Body of a robot arm's largest joint; 600 a year. Distances run along the main axis from the output face.

- Output bearing: 120 mm outside, from 9 to 25 mm, held by an M124 x 1 ring nut.
- Ring gear: 110 mm outside, from 51.3 to 65.3 mm, then a 4.5 mm flange. 16 M5 screws on a 100 mm circle hold both.
- Stator: 100 mm outside, from 93.3 to 121.3 mm, bonded. Windings project 5.5 mm at each end.
- Rear flange: seats at 128.3 mm, with four M4 on a 109.5 mm circle.
- Side branch: square to the main axis at 83.5 mm, with its face 92 mm out. It takes a 135 mm spigot, 14 mm long, with 16 radial M5 screws and a 4 mm clocking pin.
- Cap: 151 mm barrel, seam slanted 20 degrees, rising toward the branch. The cap's edge crosses the main axis at 137.5 mm, and the housing's rim 1.4 mm lower, with a 2 mm foam gasket squeezed between them.
- Three leads run from branch to rear.
- Peak torque 330 N m. IP54.

Two crossing barrels with a motor seat inside would turn most of a billet into chips. At 600 a year a sand casting in A356 with a cored hollow suits better. The casting leaves 2.5 mm on machined faces.

The barrel's wall is 5 mm. Even 330 N m puts only about 2 MPa of shear into it, so casting and stiffness set the wall, not strength.

The stator sits in an inner sleeve, 119 mm outside. Between sleeve and barrel remain 11 mm, through which the leads climb from the branch to the rear. A web between gear and motor takes the 16 gear screws and has an 88 mm opening. A 1.3 mm shoulder locates the stator.

Bearing, gear and stator must share one axis, so their seats are finish-bored together. The branch's ring is turned down to 147 mm, to leave room for a seam cover. The outside is painted and the seats are masked.

CAD program (FreeCAD, mm):

```python
"""Large housing, drawn about the point where its main axis (z, toward the cap) meets its branch's axis (x). The output face lies at z = -83.5."""

import math
import FreeCAD as App
import Part
from FreeCAD import Vector

X = Vector(1, 0, 0)
Y = Vector(0, 1, 0)
Z = Vector(0, 0, 1)
PITCH = {2.5: 0.45, 3: 0.5, 4: 0.7, 5: 0.8, 6: 1, 8: 1.25, 10: 1.5, 12: 1.75, 16: 2}
CLEAR = {2.5: 2.9, 3: 3.4, 4: 4.5, 5: 5.5, 6: 6.6, 8: 9}
LEAD_IN = 0.5
SLIP = 0.04
BOND = 0.06
SUNK = 0.4  # countersunk heads lie this far under the face
CLOCK_PIN = (4, 10)  # stands in each spigot, and enters a notch in the ring, under the band
BAND_T = 1.5
TAPE_T = 0.5
CAP_SLANT = 20
GASKET_DROP = 1.4
STOCK = 2.5  # left on cast faces that are machined
COIL_GAP, STATOR_LEDGE = 1.5, 1.3  # air all round the windings; the stator's shoulder

d, out, branch, rim, ring, wall, spigot = 151, 83.5, 92, 54, 14, 5, 135
radial_screw, radial_screws = 5, 16
cross, nut = (80, 120, 16), 9
spline_screw, front_t, floor = 30, 4.5, 16.5
gear_d, gear_w, gear_circle, gear_screw, gear_screws, gear_cup = 110, 14, 100, 5, 16, 23.8
motor_d, motor_stack, motor_coil, rear_screw = 100, 28, 5.5, 4

# places along the axis, measured from the housing's output face
r = d / 2
bearing_end = nut + cross[2]
spline_s = bearing_end + 2.5 + gear_cup
front_s = spline_s + gear_w
web_s = front_s + front_t
web_end = web_s + 12
floor_s = web_s + floor
stack_s = floor_s + COIL_GAP + motor_coil
rear_s = stack_s + motor_stack + motor_coil + COIL_GAP
sleeve = motor_d / 2 + 2 * rear_screw + 1.5
throat = min(gear_circle / 2 - gear_screw - 1, motor_d / 2 - 3)
thread = cross[1] + 4
ring_radius = r - BAND_T - TAPE_T

output_face = App.Placement(Vector(0, 0, -out), App.Rotation())
branch_face = App.Placement(Vector(branch, 0, 0), App.Rotation(Y, 90))


def outline(points):
    """A closed face through points (radius, height), or (radius, height, rounding) where the corner is round."""
    corners = [Vector(-p[0], 0, p[1]) for p in points]
    edges, ends = [], []
    for i, p in enumerate(points):
        start = end = corners[i]
        if len(p) == 3:
            back = (corners[i - 1] - corners[i]).normalize()
            onward = (corners[(i + 1) % len(points)] - corners[i]).normalize()
            half = back.getAngle(onward) / 2
            start = corners[i] + back * (p[2] / math.tan(half))
            end = corners[i] + onward * (p[2] / math.tan(half))
            middle = corners[i] + (back + onward).normalize() * (p[2] / math.sin(half) - p[2])
            edges.append(Part.Arc(start, middle, end).toShape())
        ends.append((start, end))
    for i in range(len(ends)):
        edges.append(Part.LineSegment(ends[i - 1][1], ends[i][0]).toShape())
    return Part.Face(Part.Wire(Part.sortEdges(edges)[0]))


def turned(points, at=output_face):
    """Revolves an outline of (radius, height) about a placement's z axis."""
    solid = outline(points).revolve(Vector(0, 0, 0), Z, 360)
    solid.Placement = at
    return solid


def drilled_room(at, along, d, depth, thread=0, sink=0):
    core = (round(d - PITCH[d] + 0.001, 1) if thread else d) / 2
    if sink:
        mouth = [(sink / 2 + 0.5, -0.5), (d / 2, (sink - d) / 2)]
    else:
        mouth = [(d / 2, -0.5)]
    if thread:
        mouth += [(d / 2, thread), (core, thread)]
    return turned([(0, -0.5), *mouth, (core, depth), (0, depth + 0.6 * core)], App.Placement(at, App.Rotation(Z, along)))


def tapped(at, along, d, thread):
    return drilled_room(at, along, d, thread + 1.6 * PITCH[d], thread)


def circle(d, count, z=0, start=0):
    angles = [math.radians(start + 360 * k / count) for k in range(count)]
    return [Vector(d / 2 * math.cos(a), d / 2 * math.sin(a), z) for a in angles]


def ring_holes():
    middle = Vector(branch - ring / 2, 0, 0)
    ways = [Z * p.x - Y * p.y for p in circle(2, radial_screws, start=180 / radial_screws)]
    return [drilled_room(middle + way * ring_radius, way * -1, CLEAR[radial_screw], ring_radius - spigot / 2 + 1,
                         sink=2.24 * radial_screw + 2 * SUNK) for way in ways]


def clock_notch():
    width = CLOCK_PIN[0] + SLIP
    depth = (ring + CLOCK_PIN[0] + 1) / 2
    low = spigot / 2 - 1
    return Part.makeBox(depth, width, r - low, Vector(branch - depth, -width / 2, low))


def coupling_ring():
    """Turns the ring that takes the next spigot and carries the seam band."""
    return turned([(0, 20), (r + 8, 20), (r + 8, -ring), (ring_radius, -ring), (ring_radius, 0),
                   (spigot / 2 + LEAD_IN, 0), (spigot / 2, -LEAD_IN), (spigot / 2, -ring), (0, -ring)], branch_face)


def housing_skin():
    """Barrel and branch with their blend, longer than the housing at all three ends."""
    height = 2 * out + 60
    barrel = Part.makeCylinder(r, height, Vector(0, 0, -height / 2))
    barrel.rotate(Vector(0, 0, 0), Z, 180)
    skin = barrel.fuse(Part.makeCylinder((d - 1.5) / 2, branch + 20, Vector(0, 0, 0), X)).removeSplitter()
    return skin.makeFillet(6, [e for e in skin.Edges if type(e.Curve) not in (Part.Circle, Part.Line)])


def above_rim():
    box = Part.makeBox(400, 400, 200, Vector(-200, -200, 0))
    box.Placement = App.Placement(Vector(0, 0, rim - GASKET_DROP), App.Rotation(Y, -CAP_SLANT))
    return box


def housing_room():
    """The cored hollow: gear room, motor sleeve, the room round it and the way into the branch"""
    gear, inside, way, motor = gear_d / 2 - STOCK, r - wall, throat - STOCK, motor_d / 2 - STATOR_LEDGE - STOCK
    room = Part.makeCylinder((spigot - 8) / 2, branch + 30, Vector(0, 0, 0), X)
    room = room.cut(turned([(0, -1), (r - 1, -1), (r - 1, web_end), (sleeve + 3, web_end), (sleeve + 3, 250), (0, 250)]))
    core = turned([(0, -30), (gear, -30), (gear, bearing_end + 4), (inside, bearing_end + 7, 3), (inside, front_s - 7, 3), (gear, front_s - 4),
                   (gear, web_s - STOCK, 2), (way, web_s - STOCK), (way, floor_s + STOCK), (motor, floor_s + STOCK), (motor, rear_s + STOCK),
                   (sleeve, rear_s + STOCK), (sleeve, web_end, 2), (inside, web_end, 2), (inside, out + r + 35), (0, out + r + 35)])
    return core.fuse(room).removeSplitter()


def sleeve_stock():
    """The motor's sleeve stands above the low side of the rim, inside the cap"""
    return Part.makeCylinder(sleeve + 1, rear_s + STOCK - out + 1)


def gear_bore():
    """Ring nut's thread and relief, bearing seat and gear seat, from the output face inward"""
    relief, seat, gear = thread / 2, cross[1] / 2, gear_d / 2
    return turned([(0, -40), (r + 9, -40), (r + 9, 0),
                   (relief, 0), (relief, nut - 2), (relief + 0.2, nut - 2), (relief + 0.2, nut), (seat + LEAD_IN, nut), (seat, nut + LEAD_IN),
                   (seat, bearing_end), (gear, bearing_end), (gear, web_s), (0, web_s)])


def motor_bore():
    """The stator's seat and shoulder, the windings' room and the throat, from the sleeve's end inward"""
    seat = (motor_d + BOND) / 2
    return turned([(0, rear_s + 5), (sleeve + 1, rear_s + 5), (sleeve + 1, rear_s),
                   (seat + LEAD_IN, rear_s), (seat, rear_s - LEAD_IN), (seat, stack_s), (seat - STATOR_LEDGE, stack_s), (seat - STATOR_LEDGE, floor_s),
                   (throat, floor_s), (throat, web_s - 1), (0, web_s - 1)])


def housing_holes():
    return ([tapped(p, Z, gear_screw, spline_screw - gear_w - front_t + 1.3) for p in circle(gear_circle, gear_screws, web_s - out)]
            + [tapped(p, Z * -1, rear_screw, 7.5) for p in circle(sleeve + motor_d / 2, 4, rear_s - out, 45)])


housing = housing_skin().cut(above_rim())
housing = housing.fuse(sleeve_stock()).removeSplitter()
housing = housing.cut(housing_room())
housing = housing.cut(gear_bore())
housing = housing.cut(motor_bore())
housing = housing.cut(coupling_ring())
housing = housing.cut(clock_notch())
housing = housing.cut(ring_holes())
housing = housing.cut(housing_holes())

result = housing.removeSplitter()
Part.show(result)
```
